Two 7 mm cables hang in free loops between a fixed point in the vehicle and a moving mast. Design the piece that holds the fixed ends.

It stands on two parallel steel frame tubes, 40 mm wide, with centres 67 mm either side of the middle. Their tops are the datum. The cables' sockets sit in a horizontal steel plate, 174 × 45 × 3 mm, whose underside must lie 346.5 mm above the datum. The plate's long edge meets your piece, and the sockets are 30 mm out from it. The loops hang on that side, so keep it clear. Behind, 35 mm is free.

Allow for someone tugging a plug with 50 N in any direction. The surroundings are humid, with dripping water. We build 50 a year.

The load is small but acts high up, so bending at the foot decides the shape. I use 2 mm S235, laser-cut and folded, because it can be welded to the tubes and coated with them.

The sheet is 174 mm wide, flush with the tubes' outer sides. A window of 110 × 270 mm takes out about 0.47 kg and leaves a 32 mm leg on each side. A flat leg would fail: each socket sits over one leg, so a tug of 50 N, 308 mm above the window's lower edge, puts up to 15.4 N m into it, and 15,400/21 is over 700 MPa. With a 20 mm flange folded along each outer edge, the leg becomes an angle and the stress drops to about 72 MPa. The flanges point away from the cable loops.

The sheet is 352.5 mm high. It ends 3 mm above the socket plate's top, which leaves an edge to weld against.

The model, in FreeCAD:

```python
"""Cable stay. Carries the fixed ends of the two cable loops that hang to the mast."""

import FreeCAD as App
import Part
from FreeCAD import Vector

RAIL_TOP = 150
COVER_T = 2
PLATE_T = 3
TUBE = 40
PAD_T = 12
STAY_Z = 660
STAY_FLANGE = 20
STAY_WINDOW = (110, 270)
RAIL_WHEEL_D = 150
POST_X = 67
PILLOW_BLOCK_H = 36.5  # shaft height
AXLE_Z = RAIL_TOP + RAIL_WHEEL_D / 2
PAD_Z = AXLE_Z + PILLOW_BLOCK_H
FRAME_Z = PAD_Z + PAD_T + TUBE / 2
FRAME_TOP = FRAME_Z + TUBE / 2


def block(half_width, back, length, radius):
    """Upright block from the flange ends to the given y, its two back corners rounded."""
    box = Part.makeBox(2 * half_width, back + STAY_FLANGE, length, Vector(-half_width, -STAY_FLANGE, 0))
    corners = [e for e in box.Edges if e.BoundBox.ZLength > 1 and e.CenterOfMass.y > back - 0.01]
    return box.makeFillet(radius, corners)


half, height = POST_X + TUBE / 2, STAY_Z - FRAME_TOP
length = height + 2 * PLATE_T

# bent sheet: the inside radius is one thickness
outside = block(half, 0, length, 2 * COVER_T)
inside = block(half - COVER_T, -COVER_T, length, COVER_T)
stay = outside.cut(inside)

width, tall = STAY_WINDOW
window = Part.makeBox(width, COVER_T, tall, Vector(-width / 2, -COVER_T, (height - tall) / 2))
window = window.makeFillet(20, [e for e in window.Edges if abs(e.CenterOfMass.y + COVER_T / 2) < 0.01])
stay = stay.cut(window)

result = stay.removeSplitter()
Part.show(result)
```
